Bundles of cables and small air tubes run through a chemical cabinet to glands in its walls. This part holds a bundle at a steady distance from the sheet that it follows.

- The bundle often lies in line with a gland of seven ways: one in the middle and six on a radius of 11 mm, each for a cable or tube of up to 8.4 mm.
- Its axis runs 30 mm from the sheet's face.
- The sheets are polypropylene, 10 mm thick. Some are roofs, some are upright, and one is the underside of a sump, so the part must work in any position. No sheet may be pierced.
- The bundle weighs about 2 N per support. Cables are drawn in lengthwise.
- Acid fumes and splashes, 15 to 40 °C.
- Each cabinet has 22, which makes 550 a year.

Since the part may hang, stand or lie on its side, I give it a closed eye: nothing can drop out, whichever way it points. Cables are threaded in lengthwise, so the eye needs no opening.

The gland's seven ways measure 2 x 11 + 8.4 = 30.4 mm across. An eye of 32 mm passes the whole bundle in the gland's own pattern, so the cables don't have to squeeze together and spread again. A rim of 6 mm round it makes the part 44 mm wide.

The eye's centre lies 30 mm from a straight foot, 44 x 10 mm, which is welded to the sheet. A screw would pierce a wall that must stay tight. At 2 N the weld has almost nothing to bear.

It is a flat outline routed from 10 mm polypropylene, the material of the sheets. One shape serves all 22 places, and many can be cut from one sheet.

CAD program (build123d, mm):

```python
"""Cable hanger. Welded on by the edge at +y."""

from build123d import *

WALL = 10
HANGER_W = 44
HANGER_EYE = 32
HANGER_OUT = 30
CUT = Mode.SUBTRACT


def span(x0, x1, y0, y1, radius=0, mode=Mode.ADD):
    """A rectangle by its edges, in the open sketch."""
    with Locations(((x0 + x1) / 2, (y0 + y1) / 2)):
        if radius:
            RectangleRounded(x1 - x0, y1 - y0, radius, mode=mode)
        else:
            Rectangle(x1 - x0, y1 - y0, mode=mode)


def holes(d, points):
    """Round holes in the open sketch."""
    with Locations(*points):
        Circle(d / 2, mode=CUT)


with BuildPart() as hanger:
    with BuildSketch():
        Circle(HANGER_W / 2)
        span(-HANGER_W / 2, HANGER_W / 2, 0, HANGER_OUT)
        holes(HANGER_EYE, [(0, 0)])
    extrude(amount=WALL / 2, both=True)

result = hanger.part
```
